This piece carries the nine live contact fingers of one breaker pole, swings them 18° and insulates them from the earthed steel links that drive it; it must also screen those links, and the bearing screws and the crank's slot in the chamber's front wall, from the arc, across a chamber 84.5 mm wide. From its pivot, a 10 mm pin through a terminal 60 mm wide (y rearward, z up), the fingers turn on a 10 mm pin at (-6.5, 83), 6 mm thick at 6.3 mm pitch, two 3 mm links 5.4 mm apart hold an 8 mm pin at (-47, 88), a spring of 5.8 mm behind each finger needs a seat at (-31, 112), and the fingers' heels must be stopped at (-19.4, 57). The screen must meet a sill 5 to 10 mm below the pivot, with its face at y = -35.8, and the arc chute's skirt, which is round about the pivot at 139 mm and runs forward from y = -54. Opening, the cage lands on two 12 mm rubber buffers, 35.5 mm to each side of its middle and 70.5 mm above the pivot, with their free ends at y = -78.7. A short circuit throws the finger pin forward with 5 kN, which the links hold; 60,000 are needed a year.

It has to be structure, insulator and arc screen at once, so I mould it in BMC, a glass-filled polyester that doesn't melt. It is compression moulded and parted at the front of its wall, and the pin holes are drilled and reamed in a jig.

A wall 83.4 mm wide closes the chamber. Its top runs forward as a hood, rounded about the pivot, so a gap above it stays constant as the cage swings. Two legs straddle the terminal, and cheeks hold the finger pin.

The wall is 3.5 mm thick, and 6 mm between the legs, less a 2 mm groove that seats the springs. There two ribs, 14 mm deep, stiffen it. With 5 kN at the middle of a 67 mm span and a section modulus near 2500 mm³ on the rear face, that face sees about 33 MPa of tension; the ribs' edges see about 75 MPa of compression.

Lugs stand on both sides of each link, so the pin is supported close to the load. Pips centre the springs, and a ledge stops the heels.

CAD program (FreeCAD, mm):

```python
"""Contact cage. Carries the fingers, whose heels stop on its ledge when the contacts part. From the sill up to the chute's skirt its wall and hood
screen the arc from the links, the bearing screws and the crank's slot; under a fault's side force the wall leans on the chamber.
x counts from the pole's middle, y from the breaker's front face and z from its foot, so the pivot is at (y, z) = (119, 57)."""

import FreeCAD as App
import Part
from FreeCAD import Vector
from math import acos, atan2, cos, degrees, dist, radians, sin, tan


def polar(centre, radius, angle):
    return centre[0] + radius * cos(radians(angle)), centre[1] + radius * sin(radians(angle))


def bearing(a, b):
    return degrees(atan2(b[1] - a[1], b[0] - a[0]))


def swung(point, centre, angle):
    return polar(centre, dist(centre, point), bearing(centre, point) + angle)


def meet(a, radius_a, b, radius_b, side=1):
    """Where two links from a and b meet, left (1) or right (-1) of the line from a to b."""
    span = dist(a, b)
    return polar(a, radius_a, bearing(a, b) + side * degrees(acos((radius_a**2 + span**2 - radius_b**2) / (2 * radius_a * span))))


TIGHT = 0.03  # holes for the pressed dowels are reamed so much under their size
DRAFT = 0.5
SIDES = (-1, 1)
HEIGHT = 300
UPPER_Z = 169
PIN_D = 8
OVER = 0.1  # an eye that a pressed pin passes through is so much over its size
CRANK_T = 5
CAGE_PIVOT, CAGE_PIN, FINGER_PIVOT = (119, 57), (72, 145), (112.5, 140)
POLE_PIN_D = 10
SCREEN_HALF = 41.7  # cage and chute span the chamber
CAGE_INSIDE, CAGE_LEG_X, CAGE_WALL, CAGE_FOOT, APRON_T = 28.5, (30, 37), (84, 90), 45.5, 3.5
CAGE_RIBS, CAGE_RIB, CAGE_LUG_XS = (131, 162), (6, 14), [(6, 13), (CAGE_LEG_X[0], SCREEN_HALF)]  # heights; thick, deep; the lugs beside the middle one
CAGE_CHEEK = [(*FINGER_PIVOT, 12), (CAGE_WALL[0] + 4, 170, 4), (CAGE_WALL[0] + 4, 116, 4)]
CAGE_LEG = [(*CAGE_PIVOT, 11), (*meet(CAGE_PIVOT, 44, FINGER_PIVOT, 45, -1), -31), *CAGE_CHEEK[:2], (CAGE_WALL[0] + 4, CAGE_FOOT + 4, 4)]
CAGE_HOLES = [(CAGE_PIVOT, POLE_PIN_D + OVER), (FINGER_PIVOT, POLE_PIN_D - TIGHT), (CAGE_PIN, PIN_D - TIGHT)]
HOOD_FRONT, HOOD_Z = 63, (180, 190.5)
HOOD_R = dist(CAGE_PIVOT, (CAGE_WALL[0], HOOD_Z[1]))  # the hood is round about the cage's pivot
FINGERS = 8
FINGER_PITCH = 6.3
FINGER_TAIL = 112
FINGER_XS = [k * FINGER_PITCH for k in range(-FINGERS // 2, FINGERS // 2 + 1) if k]  # the arcing finger stands in their middle
BRAID_LONGS = (46.5, 47.5, 49.5, 51.5, 54)  # free lengths of the copper braids from each finger to the terminal, front row to rear; here only their number counts
BRAID_ROWS = [(106.5 + 8 * k, 106 + 9 * k) for k in range(len(BRAID_LONGS))]  # y of the welds on the terminal and on the finger: fanned, the bows nest over the whole travel
FINGER_SOLE = BRAID_ROWS[0][1] - 3.5, BRAID_ROWS[-1][1] + 4.5
WIPE = 6.5
CAGE_LEDGE = swung((FINGER_SOLE[0] + 2, FINGER_TAIL + 2), FINGER_PIVOT, -WIPE)[0] - 2
CONTACT_SPRING_Z, SPRING_SINK = UPPER_Z, 2


def lobes(*circles):
    """A lever's outline, extruded along x: tangents from circle to circle (y, z, radius), anticlockwise. A negative radius is a hollow, 0 a corner."""
    normals = [bearing(a, b) - degrees(acos(max(-1, min(1, round((a[2] - b[2]) / dist(a[:2], b[:2]), 9))))) for a, b in zip(circles, circles[1:] + circles[:1])]
    edges = []
    for k, here in enumerate(circles):
        after, start, end = circles[(k + 1) % len(circles)], normals[k - 1], normals[k]
        sweep_angle = (end - start) % 360 if here[2] > 0 else -((start - end) % 360)
        if here[2]:
            points = [Vector(-HEIGHT, *polar(here, here[2], start + sweep_angle * share)) for share in (0, 0.5, 1)]
            edges.append(Part.Arc(*points).toShape())
        leave, arrive = polar(here, here[2], end), polar(after, after[2], end)
        edges.append(Part.LineSegment(Vector(-HEIGHT, *leave), Vector(-HEIGHT, *arrive)).toShape())
    return Part.Face(Part.Wire(edges)).extrude(Vector(2 * HEIGHT, 0, 0))


def disc(diameter, centre):
    """A cylinder along x about the centre (y, z)."""
    return Part.makeCylinder(diameter / 2, 2 * HEIGHT, Vector(-HEIGHT, *centre), Vector(1, 0, 0))


def drafted(y0, y1, x0, x1, z0, z1):
    """A block from y0 to y1, which narrows by the draft on its way; x and z are its size at y0."""
    x0, x1 = sorted((x0, x1))
    inset = abs(y1 - y0) * tan(radians(DRAFT))
    low, high = (x0, x1, z0, z1), (x0 + inset, x1 - inset, z0 + inset, z1 - inset)
    if y1 < y0:
        y0, y1, low, high = y1, y0, high, low
    return Part.makeWedge(low[0], y0, low[2], high[2], high[0], low[1], y1, low[3], high[3], high[1])


def trimmed(solids, side_view):
    """What the side view covers of the solids."""
    return [piece for solid in solids for piece in solid.common(side_view).Solids]


(front, back), (rib_t, rib_deep), leg = CAGE_WALL, CAGE_RIB, CAGE_LEG_X[0] + 1
crown = disc(2 * HOOD_R, CAGE_PIVOT)
lug_xs = [(-CRANK_T / 2, CRANK_T / 2), *[(s * x0, s * x1) for s in SIDES for x0, x1 in CAGE_LUG_XS]]

apron = drafted(front, front + APRON_T, -SCREEN_HALF, SCREEN_HALF, CAGE_FOOT, HOOD_Z[1])
hood = trimmed([drafted(front, HOOD_FRONT, -SCREEN_HALF, SCREEN_HALF, HOOD_Z[0], HEIGHT)], crown)
legs = trimmed([drafted(front, front + 50, s * CAGE_LEG_X[0], s * CAGE_LEG_X[1], 0, HEIGHT) for s in SIDES], lobes(*CAGE_LEG))
cheeks = trimmed([drafted(front, front + 50, s * CAGE_INSIDE, s * (leg + 1), 0, HEIGHT) for s in SIDES], lobes(*CAGE_CHEEK))
wall = drafted(front, back, -leg, leg, FINGER_TAIL + 2, CONTACT_SPRING_Z + 6)
ledge = drafted(front, CAGE_LEDGE, -leg, leg, FINGER_TAIL + 0.5, FINGER_TAIL + 6.5)
ribs = [drafted(front, front - rib_deep, -leg, leg, z - rib_t / 2, z + rib_t / 2) for z in CAGE_RIBS]
lugs = trimmed(
    [drafted(front, front - 30, x0, x1, 0, HEIGHT) for x0, x1 in lug_xs],
    lobes((*CAGE_PIN, 10), *[(front, z + s * rib_t, 0) for s, z in zip(SIDES, CAGE_RIBS)]),
)
cage = apron.multiFuse([*hood, *legs, *cheeks, wall, ledge, *ribs, *lugs]).removeSplitter()

for at, d in CAGE_HOLES:
    cage = cage.cut(disc(d, at))
cage = cage.cut(drafted(back, back - SPRING_SINK, -CAGE_INSIDE, CAGE_INSIDE, CONTACT_SPRING_Z - 3.1, CONTACT_SPRING_Z + 3.1))

# spring pips
pip_long = SPRING_SINK + 3
pips = [
    Part.makeCone(3.6 / 2, 3.6 / 2 - pip_long * tan(radians(3)), pip_long, Vector(x, back - SPRING_SINK, CONTACT_SPRING_Z), Vector(0, 1, 0))
    for x in (*FINGER_XS, 0)
]
result = cage.multiFuse(pips).removeSplitter()
Part.show(result)
```
